Two links guide the top of a pallet truck's fork frame. One pin joins both to the frame, and the links swing 51° about it at every lift. 200 pins are needed a year.

Along the axis, from the middle:

- Two ribs of the frame, at 11 to 23 mm on each side, with reamed 20 mm holes.
- Two links outside them, at 24 to 44 mm, with composite bushes of 20.04 mm bore.
- The ribs are welded and coated, so the stack of 88 mm may come out up to 2 mm longer.
- In line with the pin, 110 mm of free room beyond one link and 310 mm beyond the other.
- Design load: 5 kN across the pin, shared by the links, knocks included.
- The pin must go in from one side after coating and come out for service with hand tools. The bushes run dry, in dust.

The bushes settle the diameter, and the load allows it. Each link pulls 2.5 kN, 17 mm from its rib, which bends a 20 mm pin at 54 MPa. Wear decides the material: a dry composite bush wants a hard, smooth shaft, so the pin is 42CrMo4, turned, induction hardened and ground to 19.97 mm. That slips through the reamed ribs by hand.

A head 25 mm across and 3 mm high stops it on one side. On the other, a groove for a standard 20 mm circlip lets it come out with pliers.

The groove begins 90 mm from the head, 2 mm more than the nominal stack, so a thick weldment still fits. A shim ring under the head, picked at assembly, takes up what is left over.

Beyond the groove the pin runs on to 93 mm, with a 0.6 mm chamfer to lead it through the bushes. It is blackened against rust.

The part in CadQuery (millimetres):

```python
"""Rib pin."""

import cadquery as cq

PIN = 20
PIN_SLIP = 0.03
PIN_FLOAT = 2
EYE_W, LUG_T, LUG_PLAY = 20, 12, 1  # side play between welded lugs
LUG_IN = EYE_W / 2 + LUG_PLAY  # a pair of lugs round one eye
LUG_OUT = LUG_IN + LUG_T
OUTER_IN = LUG_OUT + LUG_PLAY  # a pair of eyes round the lugs
CIRCLIP = {20: (19, 1.2), 25: (23.9, 1.2)}  # DIN 471: groove, thickness


def pin(across, grip, head=3):
    """Headed pin with a circlip groove; the head bears at z = 0, the shank points to -z."""
    (groove, clip), r, seat = CIRCLIP[across], (across - PIN_SLIP) / 2, -grip - PIN_FLOAT
    end = seat - 3
    return (
        cq.Workplane("XZ")
        .polyline([
            (0, head), (across / 2 + 2, head), (across / 2 + 2.5, head - 0.5), (across / 2 + 2.5, 0),
            (r, 0), (r, seat), (groove / 2, seat), (groove / 2, seat - 0.1 - clip),
            (r, seat - 0.1 - clip), (r, end + 0.6), (r - 0.6, end), (0, end),
        ])
        .close()
        .revolve(360, (0, 0, 0), (0, 1, 0))
    )


result = pin(PIN, 2 * (OUTER_IN + EYE_W))
```
